This lid closes a clip-in battery and continues the curved cover round it. Datum: the joint with the ASA tub, midway between two side catches. Sizes in mm.

- Bay: from 42 below to 47.2 above, 49.2 at the middle; 55.6 wide at 3.5 below; sides of 589 radius.
- Tub wall: 1.5 thick, 0.3 inside the bay.
- Cover surface: 5.1 above the joint at the middle, radius 140 across, 3,800 along.
- Catches: 19.4 long. Ears, 23.2 × 4.9 × 1.1, lie 0.1 above the joint, 22.3 to 27.2 from the middle; thumb pads rise outside 25.8. They slide 2.2 inward.
- Tub walls round the catch pockets: 18.7 to 19.9 from the middle; ends 10.4 to 12.8 from the catch's centre.
- Cells: 18.4 across, 9.25 each side, tops 1.4 above the joint.
- Keep rain in the pockets off the cells.
- 2,000 a year.

The tub is ASA, so the lid is too: the two weld together, and ASA keeps its colour in the sun. It is a shallow shell, about 1.7 mm thick on top, whose outside follows the cover's curve. Its edge stays 0.4 mm inside the bay at the joint. Hollowed underneath, it clears the cells.

A tongue 1 mm deep fits inside the tub's wall with 0.05 mm of play. It locates the lid and takes the weld. It is interrupted at the catches, where they and the tub's pocket walls need the room.

Each catch has a window, about 20 mm long, whose inner edge at 23 mm lets the thumb pad travel its 2.2 mm. Under it runs a guide slot, 23.6 mm long and 1.3 mm high, so the ears slide with 0.1 mm above and below.

Walls inside the lid meet those in the tub and close each catch pocket off from the cells. The tongue stops short of them, and walls that only touch let rain through, so their faces, 1 to 1.2 mm wide, and the rim between them and the tongue must be welded too, with solvent. Brush it on thinly and work the catches until it has set: their ears end 0.2 mm from these faces and could stick. All openings form in the mould's opening direction.

The model, in build123d:

```python
"""Battery face. x runs across, y up and z outward. The origin lies on the telescope's tilting axis, 64.5 mm above the brief's datum and 10.4 mm behind the joint."""

import math
from build123d import *

AXIS_Z = 218
SIDE_R = 600
SIDE_HALF = 38.8
SIDE_WIDEST_Z = 150
COVER_CROWN_H = 15.5
COVER_FLANK = 11
CROWN_ACROSS = 140
CROWN_ALONG = 3800
BATTERY_Z = (111.5, 200.7)
BATTERY_PEAK = 202.7
PACK_WALL = 1.5
PACK_SEAM = 10.4
PACK_PLAY = 0.3
CATCH_Z = 153.5
CATCH_L = 19.4
CATCH_NOTCH_X = 23.2
CATCH_SPRING_X = (19.9, 24.4)
POCKET_HALF = 10.4
POCKET_WALL = 1.2
CATCH_EAR_X, CATCH_EAR_HALF, CATCH_EAR_T, CATCH_PLAY = (22.3, 27.2), 11.6, 1.1, 0.1


def block(x0, x1, y0, y1, z0, z1):
    return Solid.make_box(abs(x1 - x0), abs(y1 - y0), abs(z1 - z0), Plane((min(x0, x1), min(y0, y1), min(z0, z1))))


def outline(points, z=0):
    """A face through (x, y) or (x, y, corner radius)."""
    face = Face(Wire.make_polygon([(*p[:2], z) for p in points]))
    for x, y, r in (p for p in points if len(p) > 2 and p[2]):
        face = face.fillet_2d(r, [face.vertices().sort_by_distance((x, y, z))[0]])
    return face


def rect(x0, x1, y0, y1, r=0, z=0):
    low, high = r if isinstance(r, tuple) else (r, r)
    return outline([(x0, y0, low), (x1, y0, low), (x1, y1, high), (x0, y1, high)], z)


def prism(face, high, draft=0):
    """The face raised along z, or sunk if high is negative; it narrows by the draft."""
    solid = Solid.extrude(face, (0, 0, high))
    flanks = [f for f in solid.faces() if abs(f.normal_at().Z) < 0.5]
    return solid.draft(flanks, Plane((0, 0, face.center().Z), z_dir=(0, 0, high)), draft) if draft else solid


HALF_TURN = (Rot(0, 0, 0), Rot(0, 0, 180))


def side_x(z, inset=0):
    """Half the width of the instrument's side at that height, less the inset."""
    return math.sqrt((SIDE_R - inset) ** 2 - (z - SIDE_WIDEST_Z) ** 2) - SIDE_R + SIDE_HALF


def side_face(inset, bottom, top, corner, h=0, peak=None):
    """The outline of the instrument's side, or one inset from it, with y counted from the telescope's tilting axis; with peak its top edge rises to a point."""
    edge = lambda side: [(side * side_x(z, inset), z - AXIS_Z, h) for z in (bottom, SIDE_WIDEST_Z, top)]
    right, left = edge(1), edge(-1)[::-1]
    ridge = [right[2], *([(0, peak - AXIS_Z, h)] if peak else []), left[0]]
    face = Face(Wire([Edge.make_line(left[2], right[0]), Edge.make_three_point_arc(*right), *(Edge.make_line(a, b) for a, b in zip(ridge, ridge[1:])), Edge.make_three_point_arc(*left)]))
    for points, radius in (((left[2], right[0]), corner), ((left[0], right[2]), min(corner, 1.5))):
        face = face.fillet_2d(radius, [face.vertices().sort_by_distance(p)[0] for p in points])
    return face


def crown(sunk=0):
    """All that lies under the covers' doubly curved face."""
    across, along = 36, 130
    drop = lambda k, half, radius: half ** 2 / (2 * radius) * (1 if k else -1)
    poles = [[(i * across, SIDE_WIDEST_Z - AXIS_Z + j * along, COVER_CROWN_H - sunk - drop(i, across, CROWN_ACROSS) - drop(j, along, CROWN_ALONG)) for j in (-1, 0, 1)] for i in (-1, 0, 1)]
    return Solid.extrude(Face.make_bezier_surface(poles), (0, 0, -30))


def pack_face(inset, h):
    """The battery's outline, inset from the mouth of its bay."""
    return side_face(COVER_FLANK + inset, BATTERY_Z[0] + inset, BATTERY_Z[1] - inset, max(1.2 - inset, 0.9), h, BATTERY_PEAK - inset)


def pocket_walls(high):
    """They shut each catch off from the cells, from the weld seam on, and guide its ears."""
    seat, out = CATCH_SPRING_X[0], CATCH_EAR_HALF + POCKET_WALL
    wall = prism(rect(seat - POCKET_WALL, 26.6, -out, out, 0, PACK_SEAM), high, -0.5) - prism(rect(seat, 40, -POCKET_HALF, POCKET_HALF, 0, PACK_SEAM), high, 0.5)
    return [Pos(0, CATCH_Z - AXIS_Z, 0) * turn * wall for turn in HALF_TURN]


def pack_lid(wall=0):
    inset = PACK_PLAY + (1.6 * wall or 0.1)
    rims = [pack_face(inset, PACK_SEAM - 2 * bool(wall)), pack_face(inset + 0.15, PACK_SEAM + 8)]
    return Solid.make_loft([rim.outer_wire() for rim in rims], ruled=True) & crown(1.1 * wall)


def catch_windows():
    return [Pos(0, CATCH_Z - AXIS_Z, 0) * turn * prism(rect(CATCH_NOTCH_X - 0.3, 32, -CATCH_L / 2 - 0.55, CATCH_L / 2 + 0.55, 0, 16), PACK_SEAM - 16, 3) for turn in HALF_TURN]


CATCH_GUIDE_HALF = CATCH_EAR_HALF + 0.2


def catch_guides():
    """The slots in which the catches' ears run."""
    slot = block(CATCH_SPRING_X[0], CATCH_EAR_X[1] + 0.3, -CATCH_GUIDE_HALF, CATCH_GUIDE_HALF, PACK_SEAM, PACK_SEAM + CATCH_EAR_T + 2 * CATCH_PLAY)
    return [Pos(0, CATCH_Z - AXIS_Z, 0) * turn * slot for turn in HALF_TURN]


y, half = CATCH_Z - AXIS_Z, CATCH_GUIDE_HALF
with BuildPart() as face:
    add(pack_lid())
    add(prism(pack_face(PACK_PLAY + PACK_WALL + 0.05, PACK_SEAM), -1, 3) - block(-40, 40, y - half - 1.4, y + half + 1.4, 0, 20))  # the tongue that locates it and takes the weld
    add(catch_windows(), mode=Mode.SUBTRACT)
    add(pack_lid(PACK_WALL), mode=Mode.SUBTRACT)
    add([wall & crown(1) for wall in pocket_walls(5)])
    add(catch_guides(), mode=Mode.SUBTRACT)

result = face.part
```
